This part carries two IEC 60320 sheet F (C13) outlets side by side, 23.6 mm apart, in a rack power strip. From each outlet's centre the line and neutral pins lie 2 mm left and 7 mm below and above, and earth 2 mm right. It enters from the front into a frame with a seat of 50.3 x 36 mm, 1.6 mm deep, and an opening of 48.9 x 33.6 mm that ends 5.2 mm deep.

Three 2.5 mm wires cross behind it, centred 20.75 mm behind the front at the pins' heights. Each carries hairpin contacts 6.5 mm wide and 4.3 mm across, reaching 14.9 mm forward of the wire; their leaves must be kept 1.2 mm apart. A cover whose floor lies 26.5 mm behind the front is drawn on by two ST2.2 x 8 screws 4.5 mm right of the part's centre, 12.4 mm above and below.

Plugs push with 100 N and pull with 50 N at 230 V, 10 A. We need 100,000 a year.

Live contacts that may run warm call for a stiff, flame-retardant plastic: PBT with 30% glass, V0. The mould's cavity forms the recesses, its core forms the pockets from behind, and two slides form the snap arms.

The recess is 18 mm deep round a core of 15.8 x 23 mm. The back lies 19.5 mm behind the front, where the wires bear on it and take the pull of a plug. Each pocket is 7.4 x 5.6 mm, with a 0.9 mm rib at both ends. Draft thickens the ribs toward the front, so they keep the leaves apart, and funnels lead the contacts in. Three more pockets keep the core's walls even.

Four arms, 6 mm wide and 1.2 mm thick, catch behind the frame. Going in they bend about 0.74 mm at 11.2 mm from the root: 1.5 x 1.2 x 0.74 / 11.2² = 1.1% strain, acceptable once. Two bosses 7 mm high take the cover's screws.

The model, in CadQuery:

```python
"""Outlet body."""

import cadquery as cq

FACE_T = 2
SKIRT = 5.2
DRAFT = 0.6
FLANGE_W, FLANGE_H, FLANGE_T, OUTLET_PITCH = 50, 35, 1.6, 23.6
CORE_W, CORE_H, CORE_CUT, CORE_DEPTH = 15.8, 23, 4.6, 18
RECESS_W, RECESS_H, RECESS_CUT, OUTLET_R = 22.5, 30.8, 6, 3  # the draft leaves 22.1 x 30.4 at the floor, for the plug's shroud
PIN_PITCH, EARTH_OFFSET = 7, 4
PINS = {"neutral": (-EARTH_OFFSET / 2, PIN_PITCH), "earth": (EARTH_OFFSET / 2, 0), "line": (-EARTH_OFFSET / 2, -PIN_PITCH)}
PIN_SLOT = (5, 2.5)
SHELL = 1.2
FLOOR = 1.5
POCKET, KEEPER_T, KEEPER_L = (7.4, 5.6), 0.9, 1  # a rib at each end of a pocket centres the contact and holds its leaves 1.2 apart
FUNNEL, FUNNEL_DEPTH, SEAT_PLAY = (0.6, 0.2), 2, 0.1  # lead-in of the pockets; play at the barbs
BARB, BARB_L, ARM_W, ARM_TIP, ARM_ROOT, ARM_SLIT = 0.9, 4, 6, 3.5, 17, 1.2  # snap arms
BOSS_D = 4.6
BOSS_H = 7
PILOT = 1.75
OUTLET_BOSSES = [(4.5, 12.4), (4.5, -12.4)]
BODY_H = RECESS_H + 2 * SHELL
BODY_DEPTH = CORE_DEPTH + FLOOR
OUTLET_XS = (-OUTLET_PITCH / 2, OUTLET_PITCH / 2)
ARM_XS = [x - EARTH_OFFSET / 2 for x in OUTLET_XS]


def c13(width, height, cut, radius):
    """The outline of a C13 face, with its two cut corners toward +x."""
    x, y = width / 2, height / 2
    points = [(-x, -y), (x - cut, -y), (x, cut - y), (x, y - cut), (x - cut, y), (-x, y), (-x, -y)]
    return (
        cq.Sketch()
        .polygon(points)
        .vertices("not <X")
        .fillet(radius / 2)
        .reset()
        .vertices("<X")
        .fillet(radius)
        .reset()
        .wires()
        .val()
    )


def drafted(outlines, depth):
    """Extrudes closed outlines from z = 0, narrowing with the draft."""
    return cq.Workplane("XY").newObject(outlines).toPending().extrude(depth, taper=DRAFT)


def arm_slits():
    """Frees the snap arms in the top wall of the two recesses."""
    low = (True, False, False)
    slit = (
        cq.Workplane("XY")
        .box(ARM_W + 2 * ARM_SLIT, 2 * SHELL, ARM_ROOT - FLANGE_T, centered=low)
        .cut(cq.Workplane("XY").box(ARM_W, 2 * SHELL, ARM_ROOT - ARM_TIP, centered=low))
        .translate((0, RECESS_H / 2 - 0.5, -ARM_ROOT))
    )
    return slit.translate((ARM_XS[0], 0, 0)).union(slit.translate((ARM_XS[1], 0, 0)))


def funnels():
    """Lead a contact's two leaves into a pocket, one on each side of its ribs."""
    side = (POCKET[1] - KEEPER_T) / 2
    funnel = (
        cq.Workplane("XY", origin=(0, (KEEPER_T + side) / 2, -BODY_DEPTH))
        .rect(POCKET[0] + 2 * FUNNEL[0], side + 2 * FUNNEL[1])
        .workplane(offset=FUNNEL_DEPTH)
        .rect(POCKET[0] - 0.1, side - 0.1)
        .loft()
    )
    return funnel.union(funnel.mirror("XZ"))


core, recess = c13(CORE_W, CORE_H, CORE_CUT, OUTLET_R), c13(RECESS_W, RECESS_H, RECESS_CUT, OUTLET_R)
contacts = [(x + px, py) for x in OUTLET_XS for px, py in PINS.values()]
ribs = [(px + side * (POCKET[0] - KEEPER_L) / 2, py) for px, py in PINS.values() for side in (-1, 1)]
hollow = (  # three pockets for the contacts, and three that keep the core's walls even
    cq.Sketch()
    .face(core.offset2D(-FACE_T)[0])
    .push(list(PINS.values()))
    .rect(POCKET[0] + 2 * SHELL, POCKET[1] + 2 * SHELL, mode="s")
    .rect(*POCKET)
    .reset()
    .push(ribs)
    .rect(KEEPER_L, KEEPER_T, mode="s")
    .reset()
    .clean()
    .wires()
    .vals()
)

body = cq.Workplane("XY").box(FLANGE_W, FLANGE_H, FLANGE_T, centered=(True, True, False)).translate((0, 0, -FLANGE_T))
housing = drafted(recess.offset2D(SHELL), -(BODY_DEPTH - FLANGE_T))
for x in OUTLET_XS:
    body = body.union(housing.translate((x, 0, -FLANGE_T)))
for x in OUTLET_XS:
    body = body.cut(drafted([recess], -CORE_DEPTH).translate((x, 0, 0)))
    body = body.union(drafted([core], CORE_DEPTH).translate((x, 0, -CORE_DEPTH)))
    body = body.cut(drafted(hollow, BODY_DEPTH - FACE_T).translate((x, 0, -BODY_DEPTH)))

body = body.cut(cq.Workplane("XY").pushPoints(contacts).rect(*PIN_SLOT).extrude(-FACE_T))
lead_in = funnels()
for x, y in contacts:
    body = body.cut(lead_in.translate((x, y, 0)))

slits = arm_slits()
body = body.cut(slits).cut(slits.mirror("XZ"))
for x in ARM_XS:  # barbs that catch behind the frame
    y, z = BODY_H / 2, -SKIRT - SEAT_PLAY
    barb = (
        cq.Workplane("YZ", origin=(x, 0, 0))
        .polyline([(y - 0.5, z), (y - 0.5, z - BARB_L), (y + BARB, z - 0.5), (y + BARB, z)])
        .close()
        .extrude(ARM_W / 2, both=True)
    )
    body = body.union(barb).union(barb.mirror("XZ"))

boss_plane = cq.Workplane("XY", origin=(0, 0, -BODY_DEPTH))
body = body.union(boss_plane.pushPoints(OUTLET_BOSSES).circle(BOSS_D / 2).extrude(-BOSS_H, taper=DRAFT))
pilots = cq.Workplane("XY", origin=(0, 0, -BODY_DEPTH)).pushPoints(OUTLET_BOSSES).circle(PILOT / 2).extrude(-BOSS_H)
body = body.cut(pilots)

result = body
```
